Four cables run along the forearm axis of a welding robot, through a hollow drive shaft that spins at up to 1875 rpm, and this part stands still inside the shaft to keep them off it. Take the rear face of the steel bridge that holds it as zero. The bridge is 3 mm thick with a 22.1 mm hole. The shaft's 24 mm bore runs from 5 to 217.5 mm, and a plastic bush with a 22.3 mm bore supports the front end from 270.5 mm to a shoulder at 278.5 mm. The cables are 5.5 and 6.5 mm thick; their plugs, 10 mm wide, are drawn through one by one beside the cables already in. A rubber clamp made to suit covers the rear rim, and the bush covers the front one. Yearly need: 300.

Bridge, bush and shaft leave room for 22 mm outside, with 1 mm all round to the spinning bore. What I can still choose is the wall, and every millimetre of it takes two from the way for the plugs. Precision steel tube of 22 × 1 leaves a 20 mm bore.

It is stiff enough at that. Over 267 mm between bridge and bush, tube and cables weigh about 8 N/m, and the sag is under 0.01 mm. S235 also welds straight into the steel bridge, and zinc plating follows the welding.

I saw it to 277 mm. That starts flush with the bridge's rear face and stops 1.5 mm short of the bush's shoulder, so the end never rubs there. Both rims are covered, so the ends need no flare or rolled edge. But the cables are drawn over the bare rear rim before the clamp goes in, and a sharp sawn edge would cut their sheaths. So both ends are deburred after sawing and chamfered by 0.3 mm inside and out, which leaves 0.4 mm of the wall flat.

CAD program (build123d, mm):

```python
"""Cable guide."""

from dataclasses import dataclass
from build123d import *

J4_UP = 150
PLAY = 0.04  # of pilots, off the shaft
J4_SEAT = -120
HUB_T = 12
HUB_PILOT_T = 4
GUIDE_D = 22
GUIDE_WALL = 1
GUIDE_END = 128
GUIDE_EDGE = 0.3  # chamfer of both rims, inside and out; the cables are drawn over the rear one
BUSH_BELL = 3.5


def axis(origin, z, x):
    return Location(Plane(origin, x_dir=x, z_dir=z))


def up(z, x=0, y=0):
    return Location((x, y, z))


def front(x, y=0, z=0):
    return axis((x, y, z), (-1, 0, 0), (0, -1, 0))


@dataclass(frozen=True)
class Reducer:
    """Seat of the flange on z = 0, output toward +z."""

    od: int
    flange: float
    body: int
    depth: float
    out_d: int
    out_z: float
    input_d: float
    bore: int = 0
    play: float = PLAY  # of its pilots


R4 = Reducer(115, 9, 90, 27.5, 76, 21, 45, 29)
AT_R4 = front(J4_SEAT, 0, J4_UP)
AT_HUB = AT_R4 * Pos(0, 0, R4.out_z - 2)
BUSH_LONG = HUB_T + HUB_PILOT_T - 2
BUSH_SEAT, AT_BUSH = BUSH_LONG - BUSH_BELL - 1, AT_HUB * up(2)
GUIDE_LONG = GUIDE_END - AT_BUSH.position.X + BUSH_SEAT - 1.5

with BuildPart() as guide:
    with BuildSketch():
        Circle(GUIDE_D / 2)
        Circle(GUIDE_D / 2 - GUIDE_WALL, mode=Mode.SUBTRACT)
    extrude(amount=GUIDE_LONG)
    chamfer(guide.edges().filter_by(GeomType.CIRCLE), GUIDE_EDGE)

result = guide.part
```
